Please design the broad belt that carries the drive box of a walking aid behind the wearer's waist. The middle of the back is the datum.

- **Wearers:** waist from 850 to 1000 mm, over clothing.
- **Box:** four M4 screws with 12 mm washers at 55 mm to either side, 22 mm above and below the middle. The washers lie on the wearer's side.
- **Closure:** two 50 mm straps with a bought buckle are sewn onto the outside, the right one 85 to 144 mm from the belt's right front end, the left one 365 to 424 mm from its left front end. The left strap is loose from there forward, so that the belt's right end can slide in beneath it, over the left end. They set the girth and take the pull.

If somebody treads on the box's cable, the worst screw pulls on the belt with about 180 N. The belt must spread this over the hips, and must not roll up when the wearer sits. Sweat and washing are to be expected. Yearly quantity: three.

Heavy webbing, 3 mm thick and cut to length, follows the body and can be sewn and washed. I choose 110 mm of height: the screw rows are 44 mm apart, so 33 mm of belt remains above and below them to steady the box against tipping.

The belt is 1077 mm long. Even on a 1000 mm waist its ends overlap, and on smaller wearers one end slides further under the other, so the buckle never lies on the body. The two straps set the girth, and the belt itself needs no adjustment.

Four 4.5 mm holes take the box's screws. At 180 N, the webbing under a 12 mm washer sees 180 / (π × 12 × 3) = 1.6 MPa in shear. The corners of both ends are rounded to 12 mm, so that the inner end slides without catching on clothes.

The model, in CadQuery:

```python
"""Waist belt, as worn, with z up. The origin is on the outer face at the wearer's left front end, at half height; the middle of the back is at x = -5, y = 260."""

import cadquery as cq

CLEAR = {2: 2.4, 2.5: 2.9, 3: 3.4, 4: 4.5, 5: 5.5}
BELT_R, BELT_BACK, BELT_GAP, BELT_T, BELT_H = 127, 140, 10, 3, 110
PACK_SCREWS = [(x, y) for x in (-55, 55) for y in (-22, 22)]
CORNER = 12

outer_r = BELT_R + BELT_T
middle = (-BELT_GAP / 2, outer_r, 0)

# The closed band
inside = cq.Workplane("XY", origin=middle).slot2D(BELT_BACK + 2 * BELT_R, 2 * BELT_R).extrude(BELT_H / 2 + 1, both=True)
band = (
    cq.Workplane("XY", origin=middle)
    .slot2D(BELT_BACK + 2 * outer_r, 2 * outer_r)
    .extrude(BELT_H / 2, both=True)
    .cut(inside)
)

# The gap at the front, with rounded ends
gap = cq.Workplane("XY", origin=(-BELT_GAP / 2, BELT_T / 2, 0)).box(BELT_GAP, BELT_T + 2, BELT_H + 2)
band = band.cut(gap).edges("|Y").fillet(CORNER)

# Screw holes in the back
holes = (
    cq.Workplane("XZ", origin=(-BELT_GAP / 2, 2 * outer_r + 1, 0))
    .pushPoints(PACK_SCREWS)
    .circle(CLEAR[4] / 2)
    .extrude(BELT_T + 2)
)

result = band.cut(holes)
```
